Where cables enter and leave an energy chain they must be held so that the chain's motion never pulls on their plugs. Two pieces of this one design, laid face to face on a metal floor, hold a 12 mm cable and a 5 mm cable, 12 mm to either side of the centreline and 12 mm above the floor, without cutting into their jackets. Two M5 bolts through the floor, 24 mm to either side of the centreline, draw the pair together; along the cables there is room for 20 mm, and across them for 80 mm at the floor. At the carriage's end two bolts reach in from the sides, 20 mm above the floor, and leave 62 mm between their tips. Allow 20 N of pull on each cable, in an indoor workshop. Each track has a pair at both ends of its chain, which makes 600 pieces a year.

If the joint runs through the cables' axes, both halves can be the same piece: turned over about the crosswise axis, each groove still meets its partner.

- Each half is 16 × 60 × 12 mm, so the joint lies at the required 12 mm above the floor.
- The grooves have the cables' own diameters, 12 and 5 mm, but their axes lie 0.2 mm beyond the joint face. When the halves meet, each cable is squeezed by 0.4 mm. The bolts can't crush it further, because the faces touch. The hold at 20 N is to be tested.
- Acetal is smooth and tough, and kind to a cable's jacket. It mills cleanly from bar, with ball cutters of the cables' sizes for the grooves.
- The bolt holes are 5.5 mm, with 3.25 mm of wall to the larger groove. Below that groove 6.2 mm remains.

The part in build123d (millimetres):

```python
"""Cable grip. Two like halves squeeze both cables at each end of the chain.

Drawn as the lower half: z = 0 is the joint face, 12 mm above the floor, and the cables run along X.
"""

from collections import namedtuple
from build123d import *

RIGHT = (1, 0, 0)
DOWN = (0, 0, -1)
BOTH = (-1, 1)
ON = (Align.CENTER, Align.CENTER, Align.MIN)
PITCH = {3: 0.5, 4: 0.7, 5: 0.8, 6: 1, 8: 1.25, 12: 1.5}
CLEAR = {3: 3.4, 4: 4.5, 5: 5.5, 6: 6.6, 8: 9}
ARM_CABLE = 12
TRUNK = 5
CABLE_Y = 12
CABLE_SQUEEZE = 0.4
GRIP_L = 16
GRIP_W = 60
GRIP_H = 12
GRIP_BOLT_Y = 24


def four(x, y):
    return [(-x, -y), (x, -y), (x, y), (-x, y)]


def rounded_box(w, h, r, x=0, y=0):
    return [(x + u, y + v, r) for u, v in four(w / 2, h / 2)]


def outline(corners, plane=Plane.XY, voids=(), r=0):
    """A sketch from corners (u, v) or (u, v, radius), less its voids; r rounds the corners that name no radius."""
    with BuildSketch(plane) as sketch:
        Polygon(*[p[:2] for p in corners], align=None)
        for p in corners:
            if radius := p[2] if len(p) > 2 else r:
                fillet(sketch.vertices().sort_by_distance((*p[:2], 0))[0], radius)
        for void in voids:
            add(outline(void), mode=Mode.SUBTRACT)
    return sketch.sketch


Holes = namedtuple("Holes", "at along d depth kind blind sunk", defaults=("drill", False, None))


def pilot(holes):
    """Diameter and full depth of the drill that goes first."""
    d = {"drill": holes.d, "ream": holes.d - 0.2, "tap": round(holes.d - PITCH.get(holes.d, 0) + 0.01, 1)}[holes.kind]
    beyond = {"drill": 0, "ream": 0.5, "tap": 2 * PITCH.get(holes.d, 0)}[holes.kind]
    return d, holes.depth + beyond * holes.blind


def drill(table):
    """Cuts the holes of a table into the part that is being built."""
    for holes in table:
        d, depth = pilot(holes)
        with BuildPart() as hole:
            barrel(holes.d, 0, holes.depth)
            if holes.sunk:
                barrel(holes.sunk[0], 0, holes.sunk[1])
            if holes.blind:
                barrel(d, 0, depth)
                with Locations((0, 0, depth)):
                    Cone(d / 2, 0, 0.3 * d, align=ON)
        with Locations(*[Plane(p, z_dir=holes.along) for p in holes.at]):
            add(hole.part, mode=Mode.SUBTRACT)


def barrel(d, z0, z1, mode=Mode.ADD):
    with Locations((0, 0, min(z0, z1))):
        Cylinder(d / 2, abs(z1 - z0), align=ON, mode=mode)


def bore(d, z0, z1):
    barrel(d, z0, z1, Mode.SUBTRACT)


GRIP_OUTLINE = rounded_box(GRIP_L, GRIP_W, 2)
GRIP_GROOVES = [(CABLE_Y, ARM_CABLE), (-CABLE_Y, TRUNK)]
GRIP_HOLES = [Holes([(0, s * GRIP_BOLT_Y, 0) for s in BOTH], DOWN, CLEAR[5], GRIP_H)]

with BuildPart() as part:
    extrude(outline(GRIP_OUTLINE), -GRIP_H)
    for y, d in GRIP_GROOVES:
        with Locations(Plane((0, y, CABLE_SQUEEZE / 2), z_dir=RIGHT)):
            bore(d, -GRIP_L, GRIP_L)
    drill(GRIP_HOLES)

result = part.part
```
